We need a cover for the open corner of a robot's elbow housing, over two motors and their plugs. Take the datum where the elbow axis crosses the forearm's upright centre plane: x along the axis toward the motor, y to the rear, z up.

The housing ends on an upright plane, 68 mm from the datum, whose normal points 38° from x toward y. Its outline, which the cover continues, has its side at x = 135, its rear at y = 70, its underside at z = -58 and its top at z = 174, with the upper side corner sloping in from z = 125 to x = 84 at the top. Seen along x, its lower corners are rounded by 60 mm in front and 56 mm at the rear, and its upper ones by 10 mm. These sizes hold at x = 0; from there front, rear, top and underside draw in by 1° toward the side. The housing has solid bosses behind the seam at (-121, 50), (-52, 163), (24, 66) and (19, -22), given along the seam and up.

The elbow motor is 80 mm square up to x = 129. Its Ø56 encoder goes on to x = 160. The roll motor, 40 mm square, points to the rear on a line at x = 58 and z = 120, and its Ø38 encoder ends at y = 59. The cover carries no load but knocks, comes off for service, and keeps out dust and oil mist. Yearly need: 300.

The shape is a wedge with a sloping corner and a local bulge, which folded sheet would need many welds to follow. At 300 a year an A356 sand casting suits it, with 4 mm walls and one face milled flat for the seam.

Only the encoder stands out beyond the housing's side, so only that spot is raised. An octagonal blister tapers from about 102 to 82 mm across its flats and ends at x = 168. Its inside is at 164, which leaves 4 mm beyond the encoder. Raising the whole side would add 33 mm of width everywhere.

Four Ø14 bosses meet those of the housing. Ø8 pockets take the M4 heads down to 4 mm from the seam, so 12 mm screws do. All four are driven square to the seam, from one direction.

Bare metal on metal would not keep out oil mist, as the screws stand up to 157 mm apart. So a thin bead of non-hardening liquid gasket goes all round the milled face, and round each screw hole, which would else let mist in past the screw. At each service the old bead is wiped off both faces and a new one laid.

The part in CadQuery (millimetres):

```python
"""Elbow cover."""

import math
import cadquery as cq

DRAFT = 1
CLEAR = {3: 3.4, 4: 4.5, 5: 5.5, 6: 6.6, 8: 9, 10: 11, 12: 13.5}
SINK = {3: 6.2, 4: 8, 5: 10, 6: 11, 8: 15, 10: 18}
ELBOW_FRONT = -68
ELBOW_BACK = 70
ELBOW_TOP = 174
ELBOW_LOW = -58
ELBOW_SIDE = 135
SEAM_TURN = 38
SEAM_X = 68
COVER_T = 4
BLISTER_Y = 7
BLISTER_X = 168
ELBOW_COVER_SCREWS = [(-121, 50), (-52, 163), (24, 66), (19, -22)]  # along the seam, and up


def elbow_body(wall=0):
    """Housing and cover as one block, without the blister."""
    front, back = ELBOW_FRONT + wall, ELBOW_BACK - wall
    low, top = ELBOW_LOW + wall, ELBOW_TOP - wall
    section = (
        cq.Sketch()
        .polygon([(front, top), (front, low), (back, low), (back, top), (front, top)])
        .vertices(">Y").fillet(10 - wall).reset()
        .vertices("<X and <Y").fillet(60 - wall).reset()
        .vertices(">X and <Y").fillet(56 - wall).reset()
    )
    profile = (
        cq.Workplane("XZ", origin=(0, 100, 0))
        .polyline([(-50, -100), (ELBOW_SIDE - wall, -100), (ELBOW_SIDE - wall, 125 - 0.4 * wall),
                   (55 - wall, 200 - 0.4 * wall), (-50, 200)])
        .close()
        .extrude(200)
        .edges("|Y").edges(">X").edges(">Z").fillet(10 - wall)
    )
    return (
        cq.Workplane("YZ")
        .placeSketch(section)
        .extrude(ELBOW_SIDE + 5, taper=DRAFT)
        .intersect(profile)
        .edges()
        .filter(lambda e: e.BoundingBox().xmin > 50 and not (e.Length() > 100 and 110 < e.Center().z < 140))
        .fillet(3)
    )


def blister(wall=0):
    """The raised octagon over the elbow motor's encoder."""
    def octagon(flats, r):
        return cq.Sketch().regularPolygon(flats / 2 / math.cos(math.pi / 8), 8, 22.5).vertices().fillet(r).reset()

    base = octagon(104 - 2 * wall, 26 - wall)
    end = octagon(82 - 2 * wall, 20 - wall)
    return (
        cq.Workplane("YZ", origin=(ELBOW_SIDE - 4 - wall, BLISTER_Y, 0))
        .placeSketch(base, end.moved(cq.Location(cq.Vector(0, 0, BLISTER_X - ELBOW_SIDE + 4))))
        .loft(ruled=True)
        .faces(">X").edges().fillet(2)
    )


turn = math.radians(SEAM_TURN)
SEAM = cq.Plane(
    origin=(0, 0, 0),
    xDir=(-math.sin(turn), math.cos(turn), 0),
    normal=(math.cos(turn), math.sin(turn), 0),
)


def at_screws(level, d, length):
    """Cylinders on the screw axes, from that level outwards."""
    return (
        cq.Workplane(SEAM)
        .workplane(offset=level)
        .pushPoints(ELBOW_COVER_SCREWS)
        .circle(d / 2)
        .extrude(length)
    )


beyond_seam = cq.Workplane(SEAM).workplane(offset=SEAM_X).rect(400, 600).extrude(300 - SEAM_X)

cover_skin = elbow_body().union(blister()).intersect(beyond_seam)
cover_room = elbow_body(COVER_T).union(blister(COVER_T)).cut(at_screws(SEAM_X - 1, 14, 31))

# The cover face takes a bead of liquid gasket at each fitting, all round and round each screw hole
result = (
    cover_skin
    .cut(cover_room)
    .cut(at_screws(SEAM_X + 4, SINK[4], 30))  # screw pockets
    .cut(at_screws(SEAM_X - 1, CLEAR[4], 5))  # screw holes
)
```
